- Covers the cooling inlet in the upright front panel of a mobile robot; keeps fingers and drips from above away from the fan.
- Datum: centre of the inlet, on the panel's outer face.
- Panel: round opening of 72 mm; four 3.4 mm holes on a 71.5 mm square.
- Fan: 80 mm square, behind the panel. Its four M3 screws come through from inside and stand 6.6 mm out of the panel. They should hold this cover too.
- Air: at least 15 m³/h inward.
- Room: 44 mm below the centre and 45 mm to one side, where other parts begin.
- Load: handling only. Indoors, dusty, 5 to 35 °C.
- 30 needed a year.

Thirty covers a year don't pay for a mould, and slats with slots behind them are awkward to mill. Printed PA12 makes the whole cover in one piece.

It is 82 mm square, which covers the screw pattern and stays inside the room. The 8.5 mm back takes four heat-set M3 inserts in 7.3 mm deep holes, so the fan's screws end inside and no head shows in front.

Eight wedge-shaped slats stand 3.5 mm proud. Under each of the upper seven lies a slot, 62 x 3.5 mm: too narrow for a finger, and roofed by the slat above it. The slats' sloping tops lead drips outward. About 13 cm² of slot lies over the round opening, so 15 m³/h passes at some 3 m/s.

The model, in build123d:

```python
"""Louvre. Its back is z = 0, y is up."""

import math
from collections import defaultdict, namedtuple
from build123d import *

Z = Vector(0, 0, 1)
DOWN = (Align.CENTER, Align.CENTER, Align.MAX)
SIDES = (-1, 1)
TRIPOD = 6.35  # 1/4-20 UNC, ISO 1222
PITCH = {2.5: 0.45, 3: 0.5, 4: 0.7, 5: 0.8, 6: 1, 8: 1.25, TRIPOD: 1.27}  # ISO 261 coarse
INSERT_D = 4
Bore = namedtuple("Bore", "at along d depth tap blind sink ream", defaults=(False, False, 0, False))


def square_of(side, z=0, other=None):
    return [Vector(a * side / 2, b * (other or side) / 2, z) for a in SIDES for b in SIDES]


def frame(origin, z_dir, x_dir=None):
    return Location(Plane(origin, x_dir=x_dir, z_dir=z_dir))


def plain(points, along, d, depth):
    return [Bore(Vector(p), along, d, depth) for p in points]


def drill(holes):
    """Cuts a table of holes into the part being built."""
    alike = defaultdict(list)
    for h in holes:
        alike[h[2:]].append(frame(h.at, -h.along))
    for (d, depth, _, blind, sink, _), places in alike.items():
        with Locations(*places):
            Cylinder(d / 2, depth, align=DOWN, mode=Mode.SUBTRACT)
            if blind:
                Cylinder((d - PITCH[d]) / 2, depth + 3 * PITCH[d], align=DOWN, mode=Mode.SUBTRACT)
            if sink:
                Cone(d / 2, sink / 2, (sink - d) / 2, align=DOWN, mode=Mode.SUBTRACT)


def outline(points):
    """A flat face through corners (u, v), or (u, v, radius) where the corner is rounded."""
    corners, spans = [Vector(*p[:2]) for p in points], []
    for k, p in enumerate(points):
        here = corners[k]
        if len(p) < 3 or not p[2]:
            spans.append((here,))
            continue
        a, b = (corners[k - 1] - here).normalized(), (corners[(k + 1) % len(points)] - here).normalized()
        half = math.radians(a.get_angle(b)) / 2
        back = p[2] / math.tan(half)
        spans.append((here + a * back, here + (a + b).normalized() * (p[2] / math.sin(half) - p[2]), here + b * back))
    edges = []
    for span, following in zip(spans, spans[1:] + spans[:1]):
        if len(span) == 3:
            edges.append(Edge.make_three_point_arc(*span))
        if (following[0] - span[-1]).length > 1e-6:
            edges.append(Edge.make_line(span[-1], following[0]))
    return Face(Wire(edges))


def prism(points, start, end, plane=Plane.XY, mode=Mode.ADD):
    """Extrudes an outline drawn on a plane, between two heights above it."""
    extrude(plane.offset(start) * outline(points), end - start, dir=plane.z_dir, mode=mode)


def block(x0, x1, y0, y1, z0, z1, mode=Mode.ADD):
    with Locations(((x0 + x1) / 2, (y0 + y1) / 2, (z0 + z1) / 2)):
        Box(abs(x1 - x0), abs(y1 - y0), abs(z1 - z0), mode=mode)


def oblong(u0, u1, v0, v1, r=0):
    return [(u0, v0, r), (u1, v0, r), (u1, v1, r), (u0, v1, r)]


VENT = 82
VENT_D = 12
VENT_SLATS = 8
NOSE_FAN_HOLES = 71.5

half, pitch, back = VENT / 2, (VENT - 2) / VENT_SLATS, 8.5
with BuildPart() as piece:
    prism(oblong(-half, half, -half, half, 3), 0, back)
    for k in range(VENT_SLATS):
        low = 1 - half + k * pitch
        prism([(low, back), (low + pitch - 2, back), (low + 1.5, VENT_D), (low, VENT_D)], 1 - half, half - 1, Plane.YZ)
        if k:
            block(10 - half, half - 10, low - 3.5, low, 0, VENT_D, Mode.SUBTRACT)
    drill(plain(square_of(NOSE_FAN_HOLES), Z, INSERT_D, 7.3))

result = piece.part
```
